- Two identical pulleys carry a 1:1 belt drive from a servo motor to a wrist reducer in a robot's forearm; 600 a year.
- Belt: HTD 5M, 9 mm wide, 520 mm long, on shafts 200 mm apart.
- Datum: the shoulder on the reducer's shaft. That shaft is Ø11 with a 4 mm key and runs 12 mm past the shoulder. The motor's shaft, also Ø11 with a 4 mm key, runs parallel from 5 mm below the datum to 13 mm above it, with no shoulder in reach.
- The belt lies from 2 to 11 mm above the datum. A cover closes the space at 14.8 mm.
- Peak torque is about 1.3 N m, speed up to 5,070 rpm, with constant reversing.
- The belt must not walk off, and the pulleys must not creep along their shafts.
- Dry, closed chamber.

A 520 mm belt on 200 mm centres leaves 120 mm for the two half wraps, which is 24 teeth of 5 mm on each pulley. At that pitch radius, 19.1 mm, the peak torque pulls the belt with 1.3 / 0.0191 = 68 N, so 6061 aluminium is enough and keeps the inertia low.

Each pulley has one 1.5 mm flange. Turned opposite ways round, the two guide opposite edges of the belt with 10 mm between them, so one part serves both shafts. Overall it is 11.5 mm wide.

The key carries the torque. An M4 set screw a quarter turn from it, fitted with thread lock against the constant reversing, holds the pulley along the shaft. Its hole opens in the bottom of a tooth groove, and a 10 mm screw ends 0.8 mm below that, clear of the belt.

The blank is turned in two chuckings, the 24 grooves are milled and the keyway is broached. Anodising hardens the teeth against wear.

The grooves are 3.2 mm wide. Plain slots would have sharp edges at the rim, which would cut into the roots of the belt's teeth, so both edges of every groove are rounded to 0.4 mm, as on a standard HTD 5M pulley; that leaves about 0.9 mm of flat on each tooth. The end mill that cuts a groove from the open face rounds its edges too. The set screw's hole, 4 mm across, breaks into both edges of its groove for 2.4 mm; the sharp edges that it leaves there are rounded by hand after tapping.

The part in CadQuery (millimetres):

```python
"""Pulley."""

import math
import cadquery as cq

PULLEY_TEETH = 24
BELT_PITCH = 5
PULLEY_W = 11.5
PULLEY_FLANGE = 1.5
PULLEY_R = PULLEY_TEETH * BELT_PITCH / math.tau - 0.57
SHAFT = 11
KEY = 4


def keyway(shaft, key, z0, z1):
    """DIN 6885, on +x."""
    depth = shaft / 2 + 0.4 * key + 0.2
    return (
        cq.Workplane("XY", origin=(0, 0, z0))
        .box(depth, key, z1 - z0, centered=(False, True, False))
    )


def groove():
    """Room for a tooth of the belt, on +x. It widens at the rim, where the pulley's edges are rounded to spare the belt."""
    r = 0.4
    x, y = PULLEY_R - 0.1, 1.6
    mid_x = x - r + r * math.sqrt(0.5)
    mid_y = y + r - r * math.sqrt(0.5)
    return (
        cq.Workplane("XY", origin=(0, 0, PULLEY_FLANGE + 0.2))
        .moveTo(PULLEY_R + 1, -y - r)
        .lineTo(x, -y - r)
        .threePointArc((mid_x, -mid_y), (x - r, -y))
        .lineTo(PULLEY_R - 0.6, -y)
        .threePointArc((PULLEY_R - 2.2, 0), (PULLEY_R - 0.6, y))
        .lineTo(x - r, y)
        .threePointArc((mid_x, mid_y), (x, y + r))
        .lineTo(PULLEY_R + 1, y + r)
        .close()
        .extrude(PULLEY_W - PULLEY_FLANGE - 0.2)
    )


pulley = (
    cq.Workplane("XZ")
    .polyline([
        (SHAFT / 2 + 0.3, 0),
        (PULLEY_R + 3, 0),
        (PULLEY_R + 3, PULLEY_FLANGE),
        (PULLEY_R, PULLEY_FLANGE),
        (PULLEY_R, PULLEY_W),
        (SHAFT / 2 + 0.3, PULLEY_W),
        (SHAFT / 2, PULLEY_W - 0.3),
        (SHAFT / 2, 0.3),
    ])
    .close()
    .revolve(360, (0, 0), (0, 1))
)

pulley_screw = (
    cq.Workplane("XZ", origin=(0, 4, (PULLEY_W + PULLEY_FLANGE) / 2))
    .circle(4 / 2)
    .extrude(-(PULLEY_R - 4))
)
pulley = pulley.cut(pulley_screw)

tooth = groove()
for k in range(PULLEY_TEETH):
    pulley = pulley.cut(tooth.rotate((0, 0, 0), (0, 0, 1), 360 * k / PULLEY_TEETH))

result = pulley.cut(keyway(SHAFT, KEY, 0, PULLEY_W))
```
